This section sits between a small servo's two covers and keeps its gear axes in line. Datum: centre of the case's underside, z up, +y toward the output.

Top cover: seam z=23.8, outline 19.8×40.7 mm, socket 18.1 wide. Bottom cover: seam z=3.9, lip 16.5 wide. A 0.9 cord seals each joint.

From below: motor 16×19 at y=-9.45, face z=24.7, boss 5×1, pinion 3.84 across up to z=28.3; potentiometer at y=10.35, face z=20.5, pilot 5.2×0.8, ears z=16.8, screws at y=3.35 and 16.85; board top z=6.4.

From above: bearing 11×3 at y=10.35, foot z=23.7, 140 N sideways; its shaft runs on down, 4.6 across, to z=21.7 and turns the potentiometer; bush 4×1.5 at y=-0.45, top z=26.95, 120 N; pin 1.98 at y=-9.45, foot z=29.5, inside a gear bored 7 that rests at z=31.8. A 15.4 wheel on the bush's axis meets the motor pinion at z=27 to 27.8.

Screws 1.7: four through at x=±7.1, y=±17.55; two from below at x=±6.45, y=4. IP67; 50,000 yearly.

Gears load this part from above and the motor from below, so a 2 mm deck crosses it near the top. Glass-filled nylon, injection moulded, gives the deck and walls in one shot. Everything is drawn along z, so the tool needs no slide.

The bearing sits 0.04 mm tight in a cup 13.6 mm across, and diagonal braces carry its 140 N toward the corners. The bush's seat is 0.05 mm tight.

The pin's seat must share the motor's axis. A turret 6.2 mm across does this: it clears the gear's 7 mm bore, grips the pin over about 1.8 mm between chamfers, and is hollow below for the motor pinion. Its window toward the wheel is cored up through the deck, which avoids a side action.

A C-shaped cradle 12 mm deep leaves 0.05 mm for glue round the motor at the deck, widening downward with draft. The deck's edge forms the upper sealing lip, whose cut corners keep the long screws outside the seal.

CAD program (CadQuery, mm):

```python
"""Middle case."""

import math
import cadquery as cq

WIDTH, LENGTH, CORNER_R = 19.8, 40.7, 1.35
DRAFT, RIB_DRAFT = 0.5, 0.8  # on upright walls and ribs
LOWER_SEAM_Z, UPPER_SEAM_Z = 3.9, 23.8
MOTOR_CENTRES = 0.3 * (10 + 50) / 2
OUTPUT_CENTRES = 0.6 * (10 + 26) / 2  # 10.8 from the bearing's axis to the bush's
OUTPUT_Y = LENGTH / 2 - 10
CENTRE_Y = OUTPUT_Y - OUTPUT_CENTRES
MOTOR_Y = CENTRE_Y - MOTOR_CENTRES
SECOND_PIN_L = 9.5
PIN_TOP_Z = 39
END_PLAY = 0.05
FIRST_Z = 27
BUSH_D = 4
BUSH_L = 1.5
BUSH_PRESS = 0.05
TURRET_BORE = 1.96
LOWER_BUSH_Z = FIRST_Z - END_PLAY - BUSH_L
LOWER_BEARING, LOWER_BEARING_Z = (5, 11, 3), 23.7
SEAT_PRESS = 0.04
LEAD_IN = 0.3
RELIEF_D, RELIEF_DEPTH = 9, 0.3  # in the cup's floor, clear of the lower bearing's inner ring
UPPER_LIP = dict(width=16.8, corner=2.15, seam_z=UPPER_SEAM_Z, step=1.5, play=0.02)
LOWER_LIP = dict(width=16.5, corner=2.5, seam_z=LOWER_SEAM_Z, step=0.35, play=0.05)
LIP_H = 1.35
LIP_R = 1.8
LIP_EDGE = 0.2
LIP_PLAY = 0.1
GLAND_T = 0.65
GLAND_H = 1.15
FLARE = 0.25
FLARE_ANGLE = 20
SCREW_PITCH = 0.64
POT_SCREW_L = 5
SCREW_X = 7.1
SCREW_Y = 17.55
SIDE_SCREW_X = 6.45
SIDE_SCREW_Y = 4
CLEAR_D = 1.9
PILOT_D = 1.4
COLUMN_R = 1.8
CORNER_SCREWS = [(sx * SCREW_X, sy * SCREW_Y) for sy in (-1, 1) for sx in (-1, 1)]
SIDE_SCREWS = [(sx * SIDE_SCREW_X, SIDE_SCREW_Y) for sx in (-1, 1)]
WALL = 1.3
RIB_T = 0.9
INSIDE_R = 0.3
GEAR_PLAY = 0.3
ROOM_W = LOWER_LIP["width"] + 2 * LIP_PLAY
ROOM_END_Y = (ROOM_W + LENGTH - WIDTH) / 2
DECK_Z, DECK_TOP_Z = 24.7, LOWER_BEARING_Z + LOWER_BEARING[2]
WAIST_Z = (LOWER_SEAM_Z + UPPER_SEAM_Z) / 2  # the screw holes are narrowest here
TURRET_D, TURRET_Z, CHAMBER_D, CHAMBER_Z, WINDOW_Y = 6.2, 31.8, 4.3, 28.6, 1
CUP_D, CUP_Z, BRACE_W, BRACE_L = LOWER_BEARING[1] + 2 * WALL, 22.3, 2.6, 16  # the lower bearing's cup under the deck
CRADLE_T, CRADLE_H, CRADLE_BACK, GLUE_GAP = 1.15, 12, 3, 0.05
LEDGE_PROUD, LEDGE_YS = 0.7, (0.4, 11.6)
MOTOR_D = 16
MOTOR_BOSS_D = 5
MOTOR_BOSS_H = 1
POT_Z = 20.5
POT_H = 4.5
POT_EAR_T = 0.8
POT_EAR_W = 3.2
POT_EAR_YS = (-7, 6.5)  # unlike, so that it fits one way round
POT_SCREWS = [(0, OUTPUT_Y + y) for y in POT_EAR_YS]
POT_PILOT_D = 5.2
BOARD_T = 0.8
BOARD_Z = LOWER_SEAM_Z + LOWER_LIP["step"] + LIP_H


def lean(height, draft=DRAFT):
    """What a drafted wall gives way over that height."""
    return height * math.tan(math.radians(draft))


def level(z):
    return cq.Workplane("XY", origin=(0, 0, z))


def discs(d, z, *places):
    return level(z).pushPoints(places).circle(d / 2)


def bars(w, l, z, *places):
    return level(z).pushPoints(places).rect(w, l)


def lip_plan(lip, grow, z):
    """A sealing lip's outline, grown all round; its corners are cut to pass inside the long screws."""
    width = lip["width"] + 2 * grow
    length = width + LENGTH - WIDTH
    cut = (width + length) / 2 - SCREW_X - SCREW_Y + (lip["corner"] - grow) * math.sqrt(2)
    outline = cq.Sketch().rect(width, length).vertices().chamfer(cut).reset().vertices().fillet(LIP_R + grow).reset()
    return level(z).placeSketch(outline)


def add_lip(part, lip, top_z):
    """The step and the chamfered lip of a case joint, on the part that is being built."""
    z = lip["seam_z"]
    step = lip_plan(lip, GLAND_T + lean(lip["step"] + GLAND_H / 2) - lip["play"], z).extrude(lip["step"], taper=DRAFT)
    wall = lip_plan(lip, 0, z).extrude(top_z - z).faces(">Z").edges().chamfer(LIP_EDGE)
    return part.union(step).union(wall)


def cut_gland(part, lip):
    """The gland of a case joint; its mouth is flared to clear the O-ring on its lip."""
    z, depth = lip["seam_z"], lip["step"] + GLAND_H
    gland = lip_plan(lip, GLAND_T + lean(lip["step"] + GLAND_H / 2), z).extrude(depth, taper=DRAFT)
    flare = lip_plan(lip, GLAND_T + FLARE, z).extrude(GLAND_H, taper=FLARE_ANGLE)
    return part.cut(gland).cut(flare)


def lead_in(d, z, way, *places):
    """A 30 degree chamfer at the mouth of a bore that runs up (1) or down (-1) from z."""
    return discs(d + LEAD_IN, z, *places).extrude(way * LEAD_IN, taper=30)


def side_columns(r, reach, z, height):
    """Round about each short screw, and straight from there toward its wall."""
    x, y = SIDE_SCREW_X, SIDE_SCREW_Y
    return (
        level(z)
        .moveTo(x, y - r)
        .lineTo(x + reach, y - r)
        .lineTo(x + reach, y + r)
        .lineTo(x, y + r)
        .threePointArc((x - r, y), (x, y - r))
        .close()
        .extrude(height, taper=DRAFT)
        .mirror("YZ", union=True)
    )


def make_middle_case():
    output, centre, motor = (0, OUTPUT_Y), (0, CENTRE_Y), (0, MOTOR_Y)
    room_h, ear_z = DECK_Z - BOARD_Z, POT_Z - POT_H + POT_EAR_T
    outline = cq.Sketch().rect(WIDTH, LENGTH).vertices().fillet(CORNER_R).reset()
    case = level(UPPER_SEAM_Z).placeSketch(outline).extrude(LOWER_SEAM_Z - UPPER_SEAM_Z, taper=DRAFT)

    # the gear deck's edge is the upper sealing lip
    case = add_lip(case, UPPER_LIP, DECK_TOP_Z)

    # room for motor and board, columns of the short screws and the board's ledges
    room = lip_plan(LOWER_LIP, LIP_PLAY, LOWER_SEAM_Z).extrude(DECK_Z - LOWER_SEAM_Z, taper=DRAFT)
    case = case.cut(room.faces(">Z").edges().fillet(INSIDE_R))
    case = case.union(side_columns(COLUMN_R + lean(room_h), COLUMN_R + 2 * LEAD_IN, DECK_Z, -room_h))
    ledges = [(sx * ROOM_W / 2, y) for sx in (-1, 1) for y in LEDGE_YS]
    case = case.union(
        bars(2 * (LEDGE_PROUD + lean(room_h)), RIB_T + 2 * lean(room_h), DECK_Z, *ledges).extrude(BOARD_T - room_h, taper=DRAFT)
    )

    # motor cradle: a C and a rib
    cradle = discs(MOTOR_D + 2 * (GLUE_GAP + CRADLE_T), DECK_Z, motor).extrude(-CRADLE_H, taper=DRAFT)
    cradle = cradle.intersect(
        bars(ROOM_W + 2 * RIB_T, MOTOR_D, DECK_Z, (0, MOTOR_Y - CRADLE_BACK + MOTOR_D / 2)).extrude(-CRADLE_H, taper=RIB_DRAFT)
    )
    case = (
        case.union(cradle)
        .union(bars(CRADLE_T, 2 * CRADLE_T, DECK_Z, (0, LEAD_IN - ROOM_END_Y)).extrude(-CRADLE_H, taper=DRAFT))
        .cut(discs(MOTOR_D + 2 * (GLUE_GAP + lean(CRADLE_H)), DECK_Z - CRADLE_H, motor).extrude(CRADLE_H, taper=DRAFT))
    )

    # cup of the lower bearing, braced to the corners and columns; under it the potentiometer's seat and the bosses for its ears
    case = case.union(discs(CUP_D, DECK_Z, output).extrude(CUP_Z - DECK_Z))
    for turn in (-45, 45):
        brace = bars(BRACE_W, BRACE_L, DECK_Z, output).extrude(CUP_Z - DECK_Z)
        case = case.union(brace.rotate((0, OUTPUT_Y, 0), (0, OUTPUT_Y, 1), turn))
    case = (
        case.union(discs(POT_PILOT_D + 2 * WALL, CUP_Z, output).extrude(POT_Z - CUP_Z))
        .union(discs(POT_EAR_W, DECK_Z, *POT_SCREWS).extrude(ear_z - DECK_Z, taper=RIB_DRAFT))
        .union(
            bars(POT_EAR_W - LEAD_IN, POT_EAR_W / 2, DECK_Z, (0, ROOM_END_Y - 2 * LEAD_IN)).extrude(ear_z - DECK_Z, taper=RIB_DRAFT)
        )
        .cut(discs(PILOT_D, POT_Z - POT_H, *POT_SCREWS).extrude(POT_SCREW_L + SCREW_PITCH, taper=DRAFT))
        .cut(discs(RELIEF_D, LOWER_BEARING_Z, output).extrude(-RELIEF_DEPTH))
        .cut(discs(POT_PILOT_D + LIP_PLAY, POT_Z, output).extrude(LOWER_BEARING_Z - POT_Z))
        .cut(lead_in(POT_PILOT_D + LIP_PLAY, POT_Z, 1, output))
    )

    # seats of the lower bearing and of the centre pin's bush
    for d, z, place in ((LOWER_BEARING[1] - SEAT_PRESS, LOWER_BEARING_Z, output), (BUSH_D - BUSH_PRESS, LOWER_BUSH_Z, centre)):
        case = case.cut(discs(d, z, place).extrude(DECK_TOP_Z - z)).cut(lead_in(d, DECK_TOP_Z, -1, place))

    # turret: it covers the motor's pinion, and the second pin is pressed into it
    case = (
        case.union(discs(TURRET_D, DECK_TOP_Z, motor).extrude(TURRET_Z - DECK_TOP_Z, taper=DRAFT))
        .cut(discs(TURRET_BORE, PIN_TOP_Z - SECOND_PIN_L, motor).extrude(SECOND_PIN_L))
        .cut(lead_in(TURRET_BORE, TURRET_Z, -1, motor))
        .cut(discs(CHAMBER_D, DECK_Z, motor).extrude(CHAMBER_Z - DECK_Z, taper=DRAFT))
    )
    # the turret's opening toward the first wheel; its core comes up through the deck
    window = discs(TURRET_D + 2 * GEAR_PLAY, DECK_Z, motor).extrude(CHAMBER_Z - DECK_Z, taper=DRAFT)
    window = window.intersect(
        bars(2 * TURRET_D, TURRET_D, DECK_Z, (0, MOTOR_Y + WINDOW_Y + TURRET_D / 2)).extrude(CHAMBER_Z - DECK_Z, taper=DRAFT)
    )
    case = case.cut(window).cut(discs(MOTOR_BOSS_D + GLUE_GAP, DECK_Z, motor).extrude(MOTOR_BOSS_H + LIP_PLAY))

    # gland of the lower seal and screw holes
    case = cut_gland(case, LOWER_LIP)
    for z in (LOWER_SEAM_Z, UPPER_SEAM_Z):
        case = case.cut(discs(CLEAR_D + 2 * lean(abs(WAIST_Z - z)), z, *CORNER_SCREWS).extrude(WAIST_Z - z, taper=DRAFT))
    case = case.cut(discs(PILOT_D, BOARD_Z, *SIDE_SCREWS).extrude(WAIST_Z - BOARD_Z, taper=DRAFT))
    return case.cut(discs(CLEAR_D, DECK_TOP_Z, *SIDE_SCREWS).extrude(WAIST_Z - DECK_TOP_Z, taper=DRAFT))


result = make_middle_case()
```
